- Job: the lever of a cuticle nipper that passes through the other one; jaw at −y, handle at +y.
- Datum: pivot axis (z), x toward the handles; mm.
- Room in the joint: a 2.2 slot between two cheeks, 5 thick overall. The cheeks end on lines from (8, 0) to (6.3, 3.1) and from (−8, 0) to (−6.6, −2.7).
- Pivot pin: 1.96 diameter. The lever turns 16°, until it meets the slot's end, radius 8 about (−0.85, −4.7).
- Edge: meets the other on y = 0, from (x −17, z 0.5) to (−13.3, 3.85).
- Return leaf: back curved to radius 52 about (59.5, −36.4), M2 screw at (51.8, 15).
- Latch: a 1.2 thick hook grips a 1 mm crosspin at (78.8, 10.1).
- Loads: 40 N at x = 59.5, 157 N at the edge.
- 20,000 a year, steamed at 134 °C.

Everything this lever carries goes through a web thin enough for the slot. At 2.18 mm it keeps 0.02 mm of play, and its full-thickness shoulders stand 0.15 mm off the cheeks' ends so that the edges meet first.

The web is most stressed at the rear shoulder, where it is 3.35 mm wide: 40 N × 52 mm / (2.18 × 3.35² / 6) ≈ 510 MPa. Stainless 420 at 52 HRC carries that and holds an edge. Inside corners of the web's outline have a 1.4 mm radius. The web's lower rear corner is placed to meet the slot's end at 16°.

The lever is drop forged, then milled on the web, jaw and inner face, and lapped in the joint.

The handle ends in a round boss of 2.2 mm radius, which gives the crosspin metal to sit in. A 2.5 mm slit through it leaves the hook 0.65 mm on each side.

The part in FreeCAD (millimetres):

```python
"""Inner half."""

import FreeCAD as App
import Part
from FreeCAD import Vector
from math import cos, radians, sin, sqrt, tan


def polar(length, angle):
    return Vector(length * cos(radians(angle)), length * sin(radians(angle)), 0)


def flip(point):
    return Vector(point.x, -point.y, 0)


POINT = Vector(-17, 0.5, 0)  # x and z of the point
EDGE, EDGE_RISE = 5, 42
HEEL = POINT + polar(EDGE, EDGE_RISE)  # x and z of the edge's rear end
HEEL_FOOT, HEEL_RADIUS = -8.5, 10  # where the heel has fallen back to the joint's face
CHIN = -9.5  # the underside rises from here to the point
FACET = 60  # outer face of the edge, in degrees from the plane in which the edges meet
BEVEL, BEVEL_END = 20, -12.7  # inner face of the edge, and the x at which it ends
NOSE_START = -9.5  # the sides curve in from here
HOLLOW = 1  # half the width of the oval opening
THICK = 5
WEB = 2.18
HALF_WIDTH, SIDE_TAPER = 2.9, 2  # at the pivot; degrees
SEAM, SEAM_SLANT, SEAM_GAP = 8, 28, 0.15
SHOULDER = SEAM * cos(radians(SEAM_SLANT)) + SEAM_GAP  # from the pivot to the ends of the web's faces
CHAMFER = 0.25
OPENING = 16  # degrees, until the web's corner meets the slot's rear end
SLOT_RADIUS = 8
SLOT_CENTRES = [Vector(-3.2, -4.7, 0), Vector(-0.85, -4.7, 0), Vector(4, 6.7, 0)]  # saw cuts: front end, stop, rear end
WEB_NOSE, WEB_NOOK = -4.7, Vector(5.4, -1.3, 0)  # where the web narrows toward the jaw and toward the handle
ROOT_GAP, CORNER = 0.2, 1.4  # half the gap between the handles' roots; radius of inside corners
CREASE, CREASE_ANGLE, CREASE_SLOPE = Vector(11, 2, 0), -35, 40  # where the joint's face falls to the handle
PIVOT_HOLE = 2
CREST, SPREAD = Vector(59.5, 15.6, 0), 22
BOW_FRONT, BOW_REAR, BOW_END = 52, 36, 40  # radii; degrees past the crest
BOW_CENTRE, REAR_CENTRE = CREST - Vector(0, BOW_FRONT, 0), CREST - Vector(0, BOW_REAR, 0)
BOW_START = BOW_CENTRE + polar(BOW_FRONT, 90 + SPREAD)
ROOT = BOW_START - polar((BOW_START.y - ROOT_GAP) / sin(radians(SPREAD)), SPREAD)
BREADTH = 7
GRIP = [(0, 3, 1, 4.9), (10, 3.1, 1, 5.1), (21, 3.2, 1, 5.5), (32, 3.1, 1, 6.2), (42, 3, 1, 6.8),
        (51, 3, 1, BREADTH), (58, 2.8, 1, 6.8), (64, 2.5, 1, 6.3)]
BOSS_END = [(67, 2.4, 1.5, 5.9), (71, 2.2, 2.8, 5.3), (75.8, 2.2, 3.2, 4.6)]
TIP, SECTIONS = 3.5, 30  # length of the rounded end
BOSS, BOSS_START, BOSS_SWEEP = 2.2, 28, 235  # radius; degrees past the crest; degrees round the boss
THROAT, THROAT_SWEEP = 1.5, 68  # the fillet before the boss
HOOK_SLIT = 2.5  # the hook finds it with 0.65 to spare on each side
HOOK_FLOOR = App.Placement(Vector(73, 14.5, 0), App.Rotation(Vector(0, 0, 1), 25))
SCREW_ANGLE = 8.5
SCREW = 2
THROAT_CENTRE = REAR_CENTRE + polar(BOW_REAR - THROAT, 90 - BOSS_START)
BOSS_CENTRE = THROAT_CENTRE + polar(THROAT + BOSS, 90 - BOSS_START - THROAT_SWEEP)
CATCH = BOSS_CENTRE + Vector(-0.6, 0.4, 0)
PIN = 1
PIN_HOLE = 1.05
PIN_GRIP = 4.2  # between the feet of the countersinks


def side_at(x):
    return Vector(x, HALF_WIDTH + x * tan(radians(SIDE_TAPER)), 0)


def web_corner():
    """The corner of the web that meets the slot's rear end when the jaws are open."""
    stop = SLOT_CENTRES[1]
    centre = polar(stop.x, -OPENING) + polar(stop.y, 90 - OPENING)
    start, along = flip(side_at(0)), polar(1, -SIDE_TAPER)
    offset = start - centre
    b = offset.dot(along)
    return start + along * (sqrt(b**2 - offset.dot(offset) + SLOT_RADIUS**2) - b)


def arc(centre, radius, start, sweep):
    """An edge round a centre, from an angle through so many degrees."""
    return Part.Arc(
        centre + polar(radius, start),
        centre + polar(radius, start + sweep / 2),
        centre + polar(radius, start + sweep),
    ).toShape()


def bow(end=BOW_END):
    """The edges of the handle's inner face, from the root to so many degrees past the crest."""
    return [
        Part.makeLine(ROOT, BOW_START),
        arc(BOW_CENTRE, BOW_FRONT, 90 + SPREAD, -SPREAD),
        arc(REAR_CENTRE, BOW_REAR, 90, -end),
    ]


def point_and_tangent(path, distance):
    """The place at a distance along a row of edges, and the direction there."""
    for edge in path:
        if distance <= edge.Length:
            break
        distance -= edge.Length
    parameter = edge.getParameterByLength(distance)
    return edge.valueAt(parameter), edge.tangentAt(parameter)


def handle():
    """The handle as it is forged; its sections lie closer toward the rounded end."""
    path, rows = bow(), GRIP + BOSS_END
    length = rows[-1][0]
    sections = []
    for k in range(SECTIONS):
        distance = length * sin(radians(90 * k / SECTIONS))
        a, b = next((a, b) for a, b in zip(rows, rows[1:]) if distance < b[0])
        _, thickness, stock, breadth = (u + (v - u) * (distance - a[0]) / (b[0] - a[0]) for u, v in zip(a, b))
        full = (1 - max(0, 1 - (length - distance) / TIP) ** 3) ** 0.5
        point, along = point_and_tangent(path, distance)
        out = Vector(0, 0, 1).cross(along)
        middle = point + out * ((thickness - stock) / 2)
        inward = out * (-full * (thickness + stock) / 2)
        down = Vector(0, 0, -full * breadth / 2)
        # The major axis comes first
        if down.Length > inward.Length:
            ellipse = Part.Ellipse(middle + down, middle - inward, middle)
        else:
            ellipse = Part.Ellipse(middle + inward, middle + down, middle)
        sections.append(Part.Wire([ellipse.toShape()]))
    return Part.makeLoft(sections, True, False, False, 8)


def contour():
    """The machined outline: from the handle's back round the jaw, and along the inner face to the end."""
    neck = side_at(CREASE.x)
    first = neck + polar(THICK, SPREAD + 2)
    apex = Vector(SEAM + ROOT_GAP * tan(radians(SEAM_SLANT)), ROOT_GAP, 0)
    flank = flip(side_at(NOSE_START))
    seam, heel, tip = Vector(-SEAM, 0, 0), Vector(HEEL.x, 0, 0), Vector(POINT.x, 0, 0)

    # The nose leaves the flank tangentially; its middle lies halfway between tangent and chord
    chord = tip - flank
    toward = chord + polar(-chord.Length, -SIDE_TAPER)
    nose = flank + toward * (chord.dot(chord) / (2 * toward.dot(chord)))

    edges = Part.makePolygon([first, neck, side_at(WEB_NOSE), seam]).Edges
    edges.append(Part.Arc(seam, Vector((HEEL.x - SEAM) / 2, -HOLLOW, 0), heel).toShape())
    edges.append(Part.makeLine(heel, tip))
    edges.append(Part.Arc(tip, nose, flank).toShape())
    edges += Part.makePolygon([flank, web_corner(), WEB_NOOK, apex, ROOT]).Edges
    edges += bow(BOSS_START)
    turn = 90 - BOSS_START - THROAT_SWEEP
    edges.append(arc(THROAT_CENTRE, THROAT, 90 - BOSS_START, -THROAT_SWEEP))
    edges.append(arc(BOSS_CENTRE, BOSS, turn + 180, BOSS_SWEEP))
    end = turn + 180 + BOSS_SWEEP
    rim = BOSS_CENTRE + polar(BOSS, end)
    last = rim + polar(TIP, end + 90)
    edges += Part.makePolygon(
        [rim, last, Vector(last.x, 2 * CREST.y, 0), Vector(first.x, 2 * CREST.y, 0), first]
    ).Edges

    wire = Part.Wire(edges)
    wire.translate(Vector(0, 0, -BREADTH))
    solid = Part.Face(wire).extrude(Vector(0, 0, 2 * BREADTH))
    corners = [e for e in solid.Edges if any((e.CenterOfMass - p).Length < 1e-4 for p in (WEB_NOOK, apex))]
    return solid.makeFillet(CORNER, corners)


def side_view():
    """The head, from its outline in x and z: top face, heel, edge and underside."""
    rear, top = 2 * SEAM, THICK / 2
    foot = Vector(HEEL_FOOT, top, 0)
    chord = HEEL - foot
    sagitta = HEEL_RADIUS - sqrt(HEEL_RADIUS**2 - (chord.Length / 2) ** 2)
    middle = (foot + HEEL) * 0.5 + Vector(-chord.y, chord.x, 0) * (sagitta / chord.Length)
    edges = [Part.Arc(foot, middle, HEEL).toShape()]
    edges += Part.makePolygon(
        [HEEL, POINT, Vector(CHIN, -top, 0), Vector(rear, -top, 0), Vector(rear, top, 0), foot]
    ).Edges
    head = Part.Face(Part.Wire(edges)).extrude(Vector(0, 0, 4 * HALF_WIDTH))
    head.rotate(Vector(0, 0, 0), Vector(1, 0, 0), 90)
    head.translate(Vector(0, 2 * HALF_WIDTH, 0))
    return head


def behind_crease():
    """The room behind the slopes from the joint's faces down to the handle."""
    run = THICK / 2 / tan(radians(CREASE_SLOPE))
    start = CREASE - polar(2 * SEAM, CREASE_ANGLE)
    outline = [(run, 0), (0, -THICK / 2), (0, -BREADTH), (SEAM, -BREADTH), (SEAM, BREADTH), (0, BREADTH), (0, THICK / 2)]
    points = [start + polar(x, CREASE_ANGLE + 90) + Vector(0, 0, z) for x, z in outline]
    return Part.Face(Part.makePolygon(points + points[:1])).extrude(polar(4 * SEAM, CREASE_ANGLE))


def plane(origin, along, normal):
    """A placement with its x along one direction and its z along another."""
    return App.Placement(origin, App.Rotation(along, normal.cross(along), normal, "ZXY"))


def placed(shape, placement):
    shape.Placement = placement.multiply(shape.Placement)
    return shape


def edge_plane(angle):
    """A plane with its x along the cutting edge, turned about it from the plane in which the edges meet."""
    along = Vector(cos(radians(EDGE_RISE)), 0, sin(radians(EDGE_RISE)))
    across = Vector(0, 1, 0)
    normal = across * cos(radians(angle)) + across.cross(along) * sin(radians(angle))
    return plane(Vector(POINT.x, 0, POINT.y), along, normal)


def bevel_plane():
    """The edge's inner face, from the place where it ends; x lies level and points to the rear."""
    face = edge_plane(BEVEL)
    end = face.multVec(Vector((BEVEL_END - POINT.x) / cos(radians(EDGE_RISE)), 0, 0))
    normal = face.Rotation.multVec(Vector(0, 0, 1))
    return plane(end, normal.cross(Vector(0, 0, 1)), normal)


def rivet(diameter, grip, flare):
    """A shank along z that widens at 90 degrees beyond both ends of its grip."""
    r, z = diameter / 2, grip / 2
    outline = [(0, -z - flare), (r + flare, -z - flare), (r, -z), (r, z), (r + flare, z + flare), (0, z + flare)]
    points = [Vector(x, 0, height) for x, height in outline]
    return Part.Face(Part.makePolygon(points + points[:1])).revolve(Vector(0, 0, 0), Vector(0, 0, 1), 360)


def filed(start, end, depth, reach=1.5):
    """V-shaped cuts of 90 degrees along a line, on both faces of the joint."""
    along, up = end - start, Vector(0, 0, reach)
    side = up.cross(along) * (1 / along.Length)
    cuts = []
    for z in (-THICK / 2 - reach + depth, THICK / 2 + reach - depth):
        centre = start + Vector(0, 0, z)
        square = Part.makePolygon([centre + up, centre + side, centre - up, centre - side, centre + up])
        cuts.append(Part.Face(square).extrude(along))
    return cuts


# Outline; the handle's back lies inside it and stays as forged
half = side_view().cut(behind_crease()).fuse(handle()).common(contour())
front, rear = side_at(POINT.x), side_at(CREASE.x)
for groove in filed(front, rear, CHAMFER) + filed(flip(front), flip(rear), CHAMFER):
    half = half.cut(groove)

# Cutting edge
facet = Part.makeBox(4 * EDGE, 4 * EDGE, 2 * EDGE, Vector(-2 * EDGE, -2 * EDGE, -2 * EDGE))
half = half.cut(placed(facet, edge_plane(FACET)))
bevel = Part.makeBox(2 * EDGE, 4 * EDGE, HALF_WIDTH, Vector(-2 * EDGE, -2 * EDGE, 0))
half = half.cut(placed(bevel, bevel_plane()))

# Hole for the latch's pin, and tapped hole
half = half.cut(rivet(PIN_HOLE, PIN_GRIP, PIN).translated(CATCH))
screw_start = BOW_CENTRE + polar(BOW_FRONT - THICK, 90 + SCREW_ANGLE)
half = half.cut(Part.makeCylinder(SCREW / 2, 2 * THICK, screw_start, polar(1, 90 + SCREW_ANGLE)))

# Web, pivot hole and slit for the hook
for z in (WEB / 2, -WEB / 2 - THICK):
    beside_web = Part.makeBox(2 * SHOULDER, 2 * SEAM, THICK, Vector(-SHOULDER, -SEAM, z))
    beside_web.rotate(Vector(0, 0, 0), Vector(0, 0, 1), SEAM_SLANT)
    half = half.cut(beside_web)
half = half.cut(Part.makeCylinder(PIVOT_HOLE / 2, 2 * THICK, Vector(0, 0, -THICK)))
slit = Part.makeBox(3 * BREADTH, 2 * BREADTH, HOOK_SLIT, Vector(-1.5 * BREADTH, -2 * BREADTH, -HOOK_SLIT / 2))
half = half.cut(placed(slit, HOOK_FLOOR))

result = half
Part.show(result)
```
